- Front panel for keys, lamps and mains switch of a laboratory sample changer; 150 a year.
- Datum: bench under the table's axis, x right, y rear, z up, mm. Front face y -204.
- Left neighbour: shell, outer face x -181.8, M3 at y -190, z 26/98.
- Right neighbour: pump wall, outer face x -28.2, M3 at y -188, z 34/98.
- Deck above, underside z 119.8; floor's underside z 8.
- Eight keys, 20.6 x 13.2, in two rows of four: centre x -118.5, z 58.5, pitch 23.5 x 16. They move 0.3 and must not rub.
- Four 3 mm lamps at z 86, x -164 to -140, 8 apart.
- Mains switch at x -48.5, z 47: 16 mm barrel with a flat 7.3 above its centre. It must not turn.
- Earth lead from the chassis: M4 stud on the panel's back, x -48.5, z 100.
- 3 mm door hinge pin at the right end: y -197, z 14.
- Wet fingers, splashes. A 0.5 mm silicone membrane, 102 x 39, is stuck on the panel's back, centred on the keys, and closes round each key's boss.

The panel has to fill the space between two walls and screw to both, so it becomes a shallow channel: a 156 mm face with a 22 mm flange at each end. The flanges lap outside the neighbours and carry the screws, which leaves the face free of them. Material is 1.2 mm DC01, laser-cut, folded and powder coated.

Key openings are 1.1 mm larger than the keys, 0.55 mm a side, which leaves room for the coat and for a key set slightly askew. That makes the webs between them 1.7 to 1.8 mm, still wider than the sheet is thick. The gaps let splashes through, and the membrane behind stops them; it has at least 4.3 mm of sheet to stick to all round the group of openings.

The switch's hole is 16.2 mm with a flat 7.4 mm above its centre, so the barrel is keyed by the sheet itself. Lamp holes are 3.3 mm. The right flange also has a 3.3 mm hole for the door's pin, so the door needs no separate hinge bracket here.

The coat insulates the panel from both neighbours, so its screws don't earth it: without an earth of its own, a fault at the mains switch could make the face live under wet fingers. Before coating, a flanged M4 x 10 stud is therefore welded to the back at x -48.5, z 100; its thread and flange stay bare for the earth lead.

The model, in FreeCAD:

```python
"""Control panel."""

import math

import FreeCAD as App
import Part
from FreeCAD import Vector

LEFT = Vector(-1, 0, 0)
RIGHT = Vector(1, 0, 0)
FORE = Vector(0, -1, 0)
SKIN = 1.2
CLEAR = {3: 3.4, 4: 4.5, 6: 6.6}
FOOT_H = 8
DECK_Z = 121
BASE_L, FRONT, PANEL_R, PANEL_BACK = -183, -204, -27, -182
KEY_CENTRE, KEY_PITCH, KEY_GRID, KEY = (-118.5, 58.5), (23.5, 16), (4, 2), (20.6, 13.2)
KEY_PLAY = 1.1
PANEL_LAMPS = [(-164 + 8 * k, 86) for k in range(4)]
LAMP_HOLE = 3.3
POWER_AT = (-48.5, 47)
EARTH_AT, EARTH_STUD = (-48.5, 100), [(9, 0.8), (4, 10)]  # diameter and height of its flange and its M4 thread
DOOR_PIVOT = (-197, 14)
SWITCH_FLAT = 7.3

KEY_SPOTS = [(KEY_CENTRE[0] + (i - (KEY_GRID[0] - 1) / 2) * KEY_PITCH[0], KEY_CENTRE[1] + (j - (KEY_GRID[1] - 1) / 2) * KEY_PITCH[1])
             for j in range(KEY_GRID[1]) for i in range(KEY_GRID[0])]
PANEL_LEFT_SCREWS = [Vector(BASE_L, -190, 26), Vector(BASE_L, -190, 98)]
PANEL_RIGHT_SCREWS = [Vector(PANEL_R, -188, 34), Vector(PANEL_R, -188, 98)]


def holes(points, way, d, depth=8):
    """Cutters for holes that open towards way."""
    return [Part.makeCylinder(d / 2, depth + 0.01, p + way * 0.01, way * -1) for p in points]


def cutout(x, z, size, radius, depth=8):
    """Cutter for a rounded window in the front, centred on x and z."""
    corner = Vector(x - size[0] / 2, FRONT - 0.01, z - size[1] / 2)
    window = Part.makeBox(size[0], depth + 0.01, size[1], corner)
    return window.makeFillet(radius, [e for e in window.Edges if e.BoundBox.YLength > 1])


def bent_block(left, right, front, back, bottom, top, radius):
    """Block with its two upright front edges rounded."""
    block = Part.makeBox(right - left, back - front, top - bottom, Vector(left, front, bottom))
    edges = [e for e in block.Edges
             if e.BoundBox.ZLength > 1 and abs(e.CenterOfMass.y - front) < 0.01]
    return block.makeFillet(radius, edges)


# folded sheet, open at the back
outside = bent_block(BASE_L, PANEL_R, FRONT, PANEL_BACK, FOOT_H, DECK_Z - SKIN, 2 * SKIN)
inside = bent_block(BASE_L + SKIN, PANEL_R - SKIN, FRONT + SKIN, PANEL_BACK + 1, FOOT_H - 1, DECK_Z, SKIN)
panel = outside.cut(inside)

cutters = [cutout(x, z, (KEY[0] + KEY_PLAY, KEY[1] + KEY_PLAY), 1) for x, z in KEY_SPOTS]
cutters += holes([Vector(x, FRONT, z) for x, z in PANEL_LAMPS], FORE, LAMP_HOLE)

# the flat keeps the switch from turning
radius, flat = 8.1, SWITCH_FLAT + 0.1
half = math.sqrt(radius ** 2 - flat ** 2)
centre = Vector(POWER_AT[0], FRONT - 1, POWER_AT[1])
flat_left = centre + Vector(-half, 0, flat)
flat_right = centre + Vector(half, 0, flat)
keyed = Part.Wire([
    Part.Arc(flat_left, centre + Vector(0, 0, -radius), flat_right).toShape(),
    Part.LineSegment(flat_right, flat_left).toShape(),
])
cutters.append(Part.Face(keyed).extrude(Vector(0, SKIN + 2, 0)))

cutters += holes(PANEL_LEFT_SCREWS, LEFT, CLEAR[3])
cutters += holes(PANEL_RIGHT_SCREWS, RIGHT, CLEAR[3])
cutters += holes([Vector(PANEL_R, *DOOR_PIVOT)], RIGHT, 3.3)
panel = panel.cut(cutters)

# welded to the back before coating, and kept bare
earth = Vector(EARTH_AT[0], FRONT + SKIN, EARTH_AT[1])
studs = [Part.makeCylinder(d / 2, high, earth, Vector(0, 1, 0)) for d, high in EARTH_STUD]

result = panel.fuse(studs).removeSplitter()
Part.show(result)
```
